- Right-hand side plate of a rover arm's upper link, between the shoulder and elbow servos. Five a year.
- Datum: shoulder axis, arm upright, x forward and z up, in mm.
- Shoulder horn at (0, 0) and elbow horn at (22, 216). Each is 20 across, with four M3 threads on a 14 circle and one in the centre, and lies against the plate's inner face.
- M3 cross spacers to the opposite plate at (0, 90) and (0, 166); a rubber stop for the folded forearm at (8, 196.5), also M3.
- When folded, the hand's back stands at x = 18 between z = 55 and 135 and must not touch.
- Worst moment at the shoulder: 7 N m, with both shoulder servos stalled.
- Dry sand; hands and leads brush along the edges.

Everything bolts on square to one plane, so this is a flat plate: 3 mm 6061-T6, lasered, tumbled to take off the sharp edges and black anodised.

The horns set the width. A 24 mm bar with round ends leaves 2 mm round each 20 mm horn and 3.3 mm of metal outside its screw holes. The bar runs straight up from the shoulder and leans forward only near the top. Its front edge therefore stays at x = 12, 6 mm behind the folded hand. A straight bar from horn to horn would reach x = 26 at z = 135 and hit the hand. The rear corner at the top is rounded by 33 mm.

The weakest section runs through two horn holes. Even if this plate took all 7 N m, the stress would be 7000 / 245 = 29 MPa. Strength would allow thinner sheet; 3 mm is there for sideways stiffness. All holes are 3.4 mm clearance, so nothing needs tapping.

The part in build123d (millimetres):

```python
"""Upper arm right, drawn flat: x is forward, y is the brief's z, and the inner face lies at z = 0."""

import math
from build123d import *

PLATE = 3
CLEAR = {3: 3.4, 4: 4.5, 5: 5.5}
HORN_HOLES = [(7 * math.cos(math.radians(a)), 7 * math.sin(math.radians(a))) for a in (45, 135, 225, 315)]
ELBOW = (22, 216)
ARM_W = 24
ARM_SPACERS = [(0, 90), (0, 166)]
BUFFER_AT = (8, 196.5)
STANDING = (Align.CENTER, Align.CENTER, Align.MIN)


def disc(d, z0, z1, at=(0, 0), mode=Mode.ADD):
    with Locations((*at, z0)):
        Cylinder(d / 2, z1 - z0, align=STANDING, mode=mode)


def bore(d, z0, z1, *points):
    for at in points or [(0, 0)]:
        disc(d, z0, z1, at, Mode.SUBTRACT)


def holes(d, points):
    with Locations(*points):
        Circle(d / 2, mode=Mode.SUBTRACT)


def outline(points, mode=Mode.ADD):
    turn = sum(a[0] * b[1] - a[1] * b[0] for a, b in zip(points, [*points[1:], points[0]]))
    Polygon(*(points if turn > 0 else points[::-1]), align=None, mode=mode)


def corners(sketch, *points):
    return [min(sketch.vertices(), key=lambda v: math.dist((v.X, v.Y), p)) for p in points]


def horn_holes(at):
    return [at, *[(at[0] + x, at[1] + y) for x, y in HORN_HOLES]]


def upper_arm_outline():
    """A straight bar whose top curves forward to the elbow."""
    r = ARM_W / 2
    with BuildSketch() as face:
        outline([(-r, 0), (r, 0), (r, ELBOW[1] - 22), (ELBOW[0], ELBOW[1] - r + 2), (ELBOW[0], ELBOW[1] + r), (-r, ELBOW[1] + r)])
        fillet(corners(face, (-r, ELBOW[1] + r)), 33)
        with Locations((0, 0), ELBOW):
            Circle(r)
        holes(CLEAR[3], horn_holes((0, 0)) + ARM_SPACERS)
    return face.sketch


with BuildPart() as plate:
    extrude(upper_arm_outline(), PLATE)
    bore(CLEAR[3], 0, PLATE, *horn_holes(ELBOW), BUFFER_AT)

result = plate.part
```
